- What it does: a hinged lid over the battery at a robotic mower's tail. It sheds rain when shut and stays open by itself.
- Datum: ground under the rear axle; x across, y aft, z up, in mm.
- Opening in the cover: 149 wide, from (y 53, z 218) over the rounded tail to (y 127, z 111). The lid continues the cover's surface, which is supplied.
- Hinge line: y 36, z 209, ahead of the opening and under the cover. Slots at x ±48 to 53 take 3 mm pins.
- It opens 80°, so that a battery 76 wide and 71 high slides out aft.
- With the lid open, grooves at (±52, 53, 210) face outward for spring balls from 5 × 6 plungers.
- The bay behind has a raised rim, 124 wide up to z 179 and 104 above, with gutters outside it. Another gutter crosses the bay's roof under the lid's front seam, from y 54.5 to 59.5, and drains into them.
- Opened with one finger. Sun and rain. 20,000 a year.

The hinge line lies under the cover, 21 mm ahead of the lid's front edge, so a plain hinge can't reach it. Two gooseneck arms do. Each leaves 20.5 mm between pivot and knee, and this throat swings round the cover's edge.

Lid and arms are one ASA moulding, drawn to the rear. A slide on each side forms an arm with its pin hole. The lid is 3 mm thick and 148 wide, which leaves about 0.5 to 1 mm at each side of the opening.

The back of each arm's first leg meets the cover at 80° and ends the travel. A hole in each arm takes a plunger, whose ball drops into the bay's groove and holds the lid up.

Flanges along the sides, up to z 176, reach into the gutters outside the rim. The lower lip is slit where the rim passes. Rain at the lower seam, and at the sides up to that height, therefore meets an overlap and needs no compressed seal. The side seams above it and the front seam, which is 4 mm wide, have no overlap: rain drops through them into the gutters. A notch in the lower edge takes the finger. It is 15 mm high, and 14 mm deep at its foot and 12 at its ceiling, where the finger lifts. A notch 4 mm high within the lid's own wall would be only 2.4 mm deep and take no more than a fingernail, so the wall is moved in behind it. That wall is 2.5 mm thick and comes down as low as the lip, which it interrupts, so the lower seam keeps an overlap there, though a narrower one.

The model, in build123d:

```python
"""Hatch."""

import math
from bisect import bisect
from functools import cache
from itertools import accumulate
from build123d import *

DRAFT = 1
FINE_DRAFT = 0.6
CORNER_R, ROOT_R = 1.2, 0.7  # inside corners of mouldings: between walls, and at thin walls and ribs
SIDES = (1, -1)
PIN_BORE = 2.92
GLUE_PLAY = 0.1
SEAM, SEAM_GAP, SKIN_TOP, SHELL_WALL = 98, 1, 225, 3
SKIN_ROWS = [(SEAM + SEAM_GAP, -330, 128, 157, -167, 2.1, 7, 0.21), (133, -327, 126, 144, -172, 2.1, 7, 0.14), (165, -328, 117, 132, -168, 2.1, 7, 0.12),
             (191, -308, 106, 111, -132, 2, 6, 0.1), (212, -193, 92, 105, -55, 2, 6, 0.03), (224, -93, 64, 108, 0, 2, 5, 0), (SKIN_TOP, -56, 0, 36, -28, 2, 2.5, 0)]
SCOOP_X, SCOOP_LEAN = 116.5, 4  # flat of the wheel wells
SCOOP_FLARES = ((-69, 69), (40, 225))  # where the flat ends ahead and behind, and the radius it runs out with
PLUNGER = (5, 6)
HATCH_HALF, HATCH_FRONT, HATCH_SILL, HATCH_PIVOT, HATCH_SWING, HATCH_ARM_X = 74, 57, 111, (36, 209), 80, (52.6, 58)
HATCH_DETENT = (0.75, 17)
HATCH_THROAT = 20.5  # from the pivot to the inside of a gooseneck's knee, which swings round the shell's edge
HATCH_TOP = 218.1
RELIEF_UNDER = 215
RIM_LOW = 62
RIM_STEP = 179.5
HATCH_CORNER = 3.5


def tan(degrees):
    return math.tan(math.radians(degrees))


def polar(r, degrees):
    return r * math.cos(math.radians(degrees)), r * math.sin(math.radians(degrees))


def peg(at, way, length, d, draft=DRAFT):
    """A round boss or core pin: d across at its root, and tapering by the draft."""
    plane = Plane(at, z_dir=way)
    return Solid.make_cone(d / 2, d / 2 - length * tan(draft), length, plane) if draft else Solid.make_cylinder(d / 2, length, plane)


def contour(corners, level, inset, axis):
    """A closed outline through corners (u, v, radius), drawn in by inset, on a plane across that axis."""
    place = {"z": lambda p: (p.X, p.Y, level), "x": lambda p: (level, p.X, p.Y), "y": lambda p: (p.X, level, p.Y)}[axis]
    points, edges, bends = [Vector(c[0], c[1]) for c in corners], [], []
    hand = math.copysign(1, sum(a.cross(b).Z for a, b in zip(points, points[1:] + points[:1])))
    for k, p in enumerate(points):
        a, b = (p - points[k - 1]).normalized(), (points[(k + 1) % len(points)] - p).normalized()
        turn = math.atan2(a.cross(b).Z, a.dot(b))
        p += Vector(-a.Y - b.Y, a.X + b.X) * (hand * inset / (1 + a.dot(b)))
        r = corners[k][2] - inset * math.copysign(1, turn * hand) if len(corners[k]) > 2 and corners[k][2] else 0
        run = r * math.tan(abs(turn) / 2)
        bends.append((p - a * run, p + (b - a).normalized() * (r / math.cos(turn / 2) - r), p + b * run, r))
    for (start, middle, end, r), following in zip(bends, bends[1:] + bends[:1]):
        if r:
            edges.append(Edge.make_three_point_arc(place(start), place(middle), place(end)))
        edges.append(Edge.make_line(place(end), place(following[0])))
    return Wire(edges)


def prism(corners, start, end, draft=DRAFT, axis="z"):
    """That outline at start, drafted toward end. Along x the corners are (y, z); along y they are (x, z)."""
    first, last = contour(corners, start, 0, axis), contour(corners, end, abs(end - start) * tan(draft), axis)
    return Solid.make_loft([first, last], True) if draft else Solid.extrude(Face(first), last.center() - first.center())


def slab(u0, u1, v0, v1, start, end, r=0, draft=DRAFT, axis="z"):
    return prism([(u0, v0, r), (u1, v0, r), (u1, v1, r), (u0, v1, r)], start, end, draft, axis)


def mirrored(half):
    """A whole outline from the corners of its +x half."""
    return [*half, *((-c[0], *c[1:]) for c in reversed(half))]


def inside_corners(part, longer=0):
    """The edges over that length at which two faces of a moulding meet in a sharp inside corner."""
    sides = {}
    for face in part.faces():
        for edge in face.edges():
            sides.setdefault(edge, []).append((face.normal_at(edge @ 0.5), edge % 0.5))
    return ShapeList(edge for edge, ((normal, way), *others) in sides.items() if edge.length > longer and any(normal.cross(other).dot(way) < -0.5 for other, _ in others))


def spline(points, tangents=None):
    return Edge.make_spline(points, tangents, parameters=list(range(len(points))), scale=False)


def skin_row(t):
    rows = SKIN_ROWS
    while len(rows) > 1:
        rows = [[u + (v - u) * t for u, v in zip(a, b)] for a, b in zip(rows, rows[1:])]
    return rows[0]


def scooped(x, y, z):
    """A half width, blended into the wheel well."""
    (front, front_r), (rear, rear_r) = SCOOP_FLARES
    well = SCOOP_X - (z - SEAM) * tan(SCOOP_LEAN) + max(front - y, 0) ** 2 / (2 * front_r) + max(y - rear, 0) ** 2 / (2 * rear_r)
    return x / (1 + (x / well) ** 50) ** (1 / 50)


@cache
def skin_ring(t, count=56):
    """Evenly spaced points on the +x half of a level section, from nose to tail."""
    z, nose, tail, half, widest, ahead, behind, taper = skin_row(t)
    fine = []
    for k in range(1201):
        across, along = polar(1, -90 + k * 0.15)
        n, end, cut = (ahead, widest - nose, 0) if along < 0 else (behind, tail - widest, taper)
        r = (abs(across) ** n + abs(along) ** n) ** (-1 / n)
        y = widest + end * r * along
        fine.append(Vector(scooped(half * r * abs(across) * (1 - cut * (r * along) ** 2), y, z), y, z))
    run = [0, *accumulate((b - a).length for a, b in zip(fine, fine[1:]))]
    spots = [(bisect(run, s := run[-1] * k / count) - 1, s) for k in range(1, count)]
    return [fine[0], *(fine[i] + (fine[i + 1] - fine[i]) * ((s - run[i]) / (run[i + 1] - run[i])) for i, s in spots), fine[-1]]


def ways_along(points):
    return [Vector(1, 0), *((b - a).normalized() for a, b in zip(points, points[2:])), Vector(-1, 0)]


def closed(points):
    """The whole outline from its +x half."""
    first, last = Vector((points[1] - points[0]).length, 0), Vector(-(points[-1] - points[-2]).length, 0)
    return Wire([spline(points, [first, last]), spline([Vector(-p.X, p.Y, p.Z) for p in points[::-1]], [last, first])])


@cache
def skin(depth=0):
    """The mower's body above the seam as one solid, or what lies that depth inside it."""
    rings = []
    for t in (k / 22 for k in range(23)):
        points, above = skin_ring(t), skin_ring(t + 0.001)
        normals = [way.cross(q - p).normalized() for p, q, way in zip(points, above, ways_along(points))]
        if t in (0, 1):  # the first and last sections stay level
            normals = [Vector(0, 0, 1) if t else Vector(n.X, n.Y) / (1 - n.Z ** 2) for n in normals]
        rings.append(closed([p - n * depth for p, n in zip(points, normals)]))
    return Solid.make_loft(rings)


def hatch_wedge():
    top = HATCH_HALF + (230 - HATCH_SILL) * tan(FINE_DRAFT)
    return prism(mirrored([(HATCH_HALF + 0.1, HATCH_SILL, HATCH_CORNER), (top + 0.1, 230)]), 135, HATCH_FRONT, 0.55, "y")


def hatch_notch():
    return prism(mirrored([(22, HATCH_SILL - 3), (20, HATCH_SILL + 15.5, 4)]), 135, 112.5, DRAFT, "y")


def hatch_arm_taper(side, outer):
    """In plan an arm thins toward its pivot."""
    inner = HATCH_ARM_X[0]
    return prism([(side * (inner + 0.5), 16), (side * (outer - 0.5), 16), (side * (outer + 0.5), 116), (side * (inner - 0.5), 116)], 160, 225, 0)


def hatch_detent(opened=0):
    """Where the goosenecks' plungers stand, as (y, z), with the hatch opened so many degrees."""
    across, along = HATCH_DETENT
    return tuple(Vector(*HATCH_PIVOT) + Vector(along, across).rotate(Axis.Z, opened - HATCH_SWING))[:2]


def hatch_arm(side):
    """A gooseneck from the pivot to the lid; the back of its first leg meets the shell when the hatch is open."""
    y, z = HATCH_PIVOT
    back, down = Vector(*polar(1, 90 - HATCH_SWING)), Vector(*polar(1, -HATCH_SWING))
    leg = [tuple(Vector(y, z) + back * a + down * b)[:2] for a, b in ((-4.5, 26), (-4.5, -4.5), (4, -4.5), (RELIEF_UNDER - z, 0), (RELIEF_UNDER - z, HATCH_THROAT))]
    corners = [(*leg[0], 3), (*leg[1], 4), (*leg[2], 2), leg[3], (*leg[4], 2.2), (61.4, 193, 3), (62, 206), (HATCH_FRONT - 0.4, 210), (HATCH_FRONT - 0.4, 220), (110, 220), (110, 180.5),
               (96, 180.7), (87, 191, 20), (72, 202, 2), (69, 181, 4)]
    holes = [peg((side * 50, *at), (side, 0, 0), 10, d, 0) for at, d in ((HATCH_PIVOT, PIN_BORE), (hatch_detent(), PLUNGER[0] + GLUE_PLAY))]
    return (prism(corners, side * 51, side * 60, FINE_DRAFT, "x") & hatch_arm_taper(side, HATCH_ARM_X[1]) & skin(1)).cut(*holes)


@cache
def hatch_outside():
    return (skin() & hatch_wedge()).cut(hatch_notch())  # for a finger


@cache
def hatch_room():
    flange = slab(-80, 80, 0, 140, 100, 176, 0, 0).cut(prism(mirrored([(HATCH_HALF - 2.2, HATCH_SILL - 3), (HATCH_HALF - 1.5, 180)]), HATCH_FRONT - 1, 135, 0.55, "y"))
    lip = [slab(a, b, HATCH_SILL - 3, HATCH_SILL + 2.4, 135, end, 0, 0.55, "y") for a, b, end in ((3 - RIM_LOW, RIM_LOW - 3, 112), (RIM_LOW + 1.5, 80, 117), (-80, -RIM_LOW - 1.5, 117))]  # slit for the bay's rim
    notch = prism(mirrored([(24.2, HATCH_SILL - 3), (22, HATCH_SILL + 18, 6)]), 135, 110, DRAFT, "y")  # its wall stands past the lip's end
    return skin(SHELL_WALL).cut(flange.cut(skin().moved(Pos(0, -11, 0))), *lip, notch)


with BuildPart() as hatch:
    add(hatch_outside())
    add(hatch_room(), mode=Mode.SUBTRACT)
    fillet(inside_corners(hatch.part, 5).filter_by_position(Axis.Y, HATCH_FRONT, 124), ROOT_R)  # the roots of flanges, lip and notch
    add([hatch_arm(s) for s in SIDES])
    fillet([e for e in inside_corners(hatch.part, 6) if (e @ 0.5).Z > RIM_STEP], CORNER_R)  # the goosenecks' roots
    add(slab(-5, 5, HATCH_TOP - 2, HATCH_TOP, HATCH_FRONT + 1.5, HATCH_FRONT - 0.6, 0, 0, "y"))  # flat for the gate

result = hatch.part
```
